The front conveyor belts of a ball-throwing robot are driven by a gearmotor that rides on a sloping tower rail. Design its mount.

Measure s up the rail from the driven shaft and x from the robot's middle, negative to the left. The rail is 25.4 square tube centred on x -155.7. Two M5 bolts pass through it at s 45 and 62, square to its upper face. A 3 mm chassis plate stands against the rail's inner side, from x -143 to -140, and rises above that upper face as far as s 31.4. The gearmotor is 38 square with its axis along x at s 99.1 and its output face at x -128. Four M4 threads in its underside lie 10 and 47 back from that face, 9.5 either side of the axis.

A toothed belt at x -115 runs back to the driven shaft and pulls with up to 570 N. The motor must slide 3 up the rail to tension it and 9 down to let it on. One a year.

The rail already gives a flat seat under the motor, so the mount is a flat plate, laser cut from 3 mm 5052-H32. It lies on the rail for its whole length, which supports it against the belt's tipping pull.

Both M5 bolts share one slot, 5.5 wide, with centres from s 42 to 71. That covers the bolt spacing of 17, plus 3 for tension and 9 for slack. The slot leaves at least 7.8 of metal on each side.

The belt runs 40.7 beside the rail's middle and tries to turn the plate: about 540 N × 40.7 = 22 N m. If clamping friction gave way, the bolts would press on the slot's sides with about 1.3 kN each, or 86 MPa on 5 × 3.

From its lower end the plate widens from 20.4 to 75 to take the gearbox. Its 4.5 holes straddle the rail, so the M4 heads beneath clear the tube.

The lower corner on the chassis plate's side is at x -148, 5 in from the rail's edge. With that corner flush with the rail, at x -143, the widening edge would pass x -143 from s 34.3 and strike the chassis plate after about 3 of the 9 down. From -148 it passes x -143 only at s 44.8, which is 35.8 after the full slide, and clears the chassis plate by 1.7.

CAD program (FreeCAD, mm):

```python
"""Front motor bracket. x is the robot's; y runs up the rail."""

import math
import FreeCAD as App
import Part
from FreeCAD import Vector

SHEET = 3
TUBE = 25.4
CLEAR = {3: 3.4, 4: 4.5, 5: 5.5, 6: 6.6, 8: 9}  # clearance holes
TAKE_UP, SLACKEN = 3, 9  # in its slots a motor slides out to tension its belt, and in to let the belt over the flanges
GAP_X = 140
PITCH = 5
SMALL_TEETH = 22
BLOCK = 38
SHORT_BOX = 57
BLOCK_HOLE_IN = 10
BLOCK_HOLE_ACROSS = 19
RAIL_X = GAP_X + SHEET  # inner faces of the rails
FRONT_BELT = 64
FRONT_MOTOR_X = -128
FRONT_BRACKET_BOLTS = (45, 62)
CORNER_IN = 5  # from the rail's edge, so that the plate passes the chassis plate when the motor slides down


def polar(radius, angle, centre=(0, 0)):
    return centre[0] + radius * math.cos(math.radians(angle)), centre[1] + radius * math.sin(math.radians(angle))


def either(middle, apart):
    return middle - apart / 2, middle + apart / 2


def pitch_radius(teeth):
    return teeth * PITCH / (2 * math.pi)


def centres(r1, r2, round1, round2, length):
    """Distance between the axes of a loop of that length on two wheels with these radii and circumferences."""
    c = length / 2
    for _ in range(40):
        a = math.asin((r1 - r2) / c)
        c += (length - 2 * c * math.cos(a) - round1 * (0.5 + a / math.pi) - round2 * (0.5 - a / math.pi)) / 2
    return c


def belt_centres(teeth1, teeth2, belt):
    return centres(pitch_radius(teeth1), pitch_radius(teeth2), teeth1 * PITCH, teeth2 * PITCH, belt * PITCH)


def block_holes(box):
    """Tapped holes in a gearmotor's side: back from its face, and across."""
    return [(back, across) for back in (BLOCK_HOLE_IN, box - BLOCK_HOLE_IN) for across in either(0, BLOCK_HOLE_ACROSS)]


FRONT_MOTOR_N = TUBE / 2 + SHEET + BLOCK / 2
FRONT_MOTOR_S = math.sqrt(belt_centres(SMALL_TEETH, SMALL_TEETH, FRONT_BELT) ** 2 - FRONT_MOTOR_N**2)


def outline(*corners):
    """A polygon's face, with corners (x, y, radius)."""
    points, stops = [Vector(x, y, 0) for x, y, _ in corners], []
    for k, (point, corner) in enumerate(zip(points, corners)):
        back = (points[k - 1] - point).normalize()
        on = (points[(k + 1) % len(points)] - point).normalize()
        half = back.getAngle(on) / 2
        leg = corner[2] / math.tan(half)
        middle = (back + on).normalize() * (corner[2] / math.sin(half) - corner[2])
        stops.append([point + back * leg, point + middle, point + on * leg])
    edges = []
    for a, b in zip(stops, stops[1:] + stops[:1]):
        edges += [Part.Arc(*a).toShape(), Part.LineSegment(a[-1], b[0]).toShape()]
    return Part.Face(Part.Wire(edges))


def holes(diameter, centres):
    """Cutters for round holes through the sheet."""
    return [Part.makeCylinder(diameter / 2, SHEET, Vector(x, y, 0)) for x, y in centres]


def slot(width, centre, angle, back, on):
    """Cutter for a slot that reaches so far back and on from its centre, along that angle."""
    start, end = polar(-back, angle, centre), polar(on, angle, centre)
    a, b = [Vector(*polar(width / 2, angle - 90, at), 0) for at in (start, end)]
    c, d = [Vector(*polar(width / 2, angle + 90, at), 0) for at in (end, start)]
    edges = [
        Part.LineSegment(a, b).toShape(),
        Part.Arc(b, Vector(*polar(width / 2, angle, end), 0), c).toShape(),
        Part.LineSegment(c, d).toShape(),
        Part.Arc(d, Vector(*polar(-width / 2, angle, start), 0), a).toShape(),
    ]
    return Part.Face(Part.Wire(edges)).extrude(Vector(0, 0, SHEET))


rail, low, high = -RAIL_X - TUBE / 2, FRONT_BRACKET_BOLTS[0] - 12, FRONT_MOTOR_S + BLOCK / 2
bracket = outline(
    (rail - TUBE / 2, low, 4),
    (rail + TUBE / 2 - CORNER_IN, low, 4),
    (FRONT_MOTOR_X, high - BLOCK, 4),
    (FRONT_MOTOR_X, high, 2),
    (FRONT_MOTOR_X - 75, high, 2),
    (FRONT_MOTOR_X - 75, high - BLOCK - 6, 4),
).extrude(Vector(0, 0, SHEET))
cutters = holes(CLEAR[4], [(FRONT_MOTOR_X - back, FRONT_MOTOR_S + across) for back, across in block_holes(SHORT_BOX)])
cutters.append(slot(CLEAR[5], (rail, FRONT_BRACKET_BOLTS[0]), 90, TAKE_UP, FRONT_BRACKET_BOLTS[1] - FRONT_BRACKET_BOLTS[0] + SLACKEN))

result = bracket.cut(cutters)
Part.show(result)
```
